At the undriven end of a drone's camera cradle, a stub axle must carry the cradle in a ball bearing. Distances run outward from the inner face of the cradle's upright. The upright is aluminium, 4 mm thick, with a 4 mm bore, and the axle stays in it for good. The bearing has a 4 mm bore and lies from 4.7 to 8.7 mm. It sits in a fixed block that ends at 14.5 mm. The cradle can't move sideways once assembled, so a DIN 471 circlip outside the bearing has to hold it, and come off for repair. Allow for a knock of 35 N taken wholly at this end. The camera tilts slowly through 110°, outdoors and often in dew. 100 a year.

The load is small. From the bearing's middle to the upright is 2.7 mm, so bending is 35 × 2.7 / 6.3 = 15 MPa on a 4 mm shaft. Corrosion matters more, so it is turned from stainless 303, which cuts freely.

The first 4 mm is 4.03 mm across and presses into the upright. A 5.6 mm shoulder then stops against the upright's outer face. It is 0.6 mm thick and ends 0.1 mm short of the bearing, so the bearing isn't pinched. The journal is 3.99 mm, to slide through the inner ring.

The circlip groove is 3.8 mm across and starts at 8.7 mm, level with the bearing's outer face. It is 0.5 mm wide for a 0.4 mm clip. The shaft ends at 10.7 mm, which leaves a 1.5 mm land outside the groove, well within the block. Both ends have 0.3 mm lead-ins.

The part in CadQuery (millimetres):

```python
"""Idle axle."""

import cadquery as cq

CIRCLIP = {4: (3.8, 0.4, 2.2, 0.9, 1), 6: (5.7, 0.7, 2.7, 1.3, 1.2)}  # DIN 471: groove, thickness, lug, back, plier holes
CIRCLIP_PLAY = 0.1
BLOCK_X = 101.5
TILT_BEARING = (4, 10, 4, 11.6, 0.8)
END_PLAY = 0.1
PRESS = 0.03
SLIDE = 0.01
LEAD_IN = 0.3
CHEEK_LEFT = -96
CHEEK_T = 4


def stepped(start, steps, lead=LEAD_IN):
    """The half section of a stepped shaft, with a lead-in at each end and on each shoulder that enters a bore."""
    points, largest = [(0, start)], steps.index(max(steps))
    for k, (d, end) in enumerate(steps):
        points += [(d / 2 - lead, start), (d / 2, start + lead)] if k < largest else [(d / 2, start)]
        points += [(d / 2, end - lead), (d / 2 - lead, end)] if k > largest else [(d / 2, end)]
        start = end
    return [*points, (0, start)]


def clip_groove(shaft, wall, way):
    """Where a circlip's groove lies along its axle: from the wall nearest the bearing, that way."""
    return sorted((wall, wall + way * (CIRCLIP[shaft][1] + CIRCLIP_PLAY)))


def groove_ring(shaft, low, high):
    return (
        cq.Workplane("XY")
        .workplane(offset=low)
        .circle(shaft)
        .circle(CIRCLIP[shaft][0] / 2)
        .extrude(high - low)
    )


TILT_CLIP_X = BLOCK_X + TILT_BEARING[2] - TILT_BEARING[4]
IDLE_GROOVE = clip_groove(TILT_BEARING[0], TILT_CLIP_X - abs(CHEEK_LEFT), 1)


def idle_axle_steps():
    bore, face = TILT_BEARING[0], BLOCK_X - TILT_BEARING[4] + CHEEK_LEFT
    return 0, [(bore + PRESS, CHEEK_T), (bore + 1.6, face - END_PLAY), (bore - SLIDE, face + TILT_BEARING[2] + 2)]


axle = (
    cq.Workplane("XZ")
    .polyline(stepped(*idle_axle_steps()))
    .close()
    .revolve(360, (0, 0, 0), (0, 1, 0))
    .cut(groove_ring(TILT_BEARING[0], *IDLE_GROOVE))
)

result = axle
```
